- Keeps dust and splashing water (IP54) out of the electronics under a robot joint's cap.
- It lies on the housing's rim: a cylinder of 150 mm outside and 141 mm bore, cut off by a plane tilted 12° from square.
- The cap's rim is parallel to that plane and 2 mm away. Spacers set this distance, so the gasket doesn't.
- Three small screws hold the plastic cap, which must not warp.
- Nothing may hang into the bore, where wires and a circuit board are fitted.
- The cap is opened for repairs and closed again.
- Needed: 800 a year, two in each robot.

A tilted cut through a cylinder is an ellipse, so a round ring would miss the rim. The outline is 150 mm one way and 150 / cos 12° = 153.4 mm the other. The opening follows the bore in the same way, 141 by 144.2 mm. The ring covers the rim's full 4.5 mm and ends flush with the bore.

The gap is fixed at 2 mm and the cap is soft, so the material has to give way easily. I use closed-cell foam, 3 mm thick. It is squeezed by a third, which takes up an uneven rim without bending the cap between its three screws, and closed cells don't soak up water. Solid rubber would need far more force for the same squeeze.

The ring is flat and equally thick all over, so a steel-rule die cuts it from sheet in one stroke. It has no holes, since the screws lie inside the opening.

The part in CadQuery (millimetres):

```python
"""Large gasket."""

import math
import cadquery as cq

GASKET = 3

d = 150
rim_slant = 12
room_d = 141
r = d / 2

stretch = 1 / math.cos(math.radians(rim_slant))
gasket = (
    cq.Workplane("XY")
    .ellipse(r * stretch, r)
    .ellipse(room_d / 2 * stretch, room_d / 2)
    .extrude(GASKET)
)

result = gasket
```
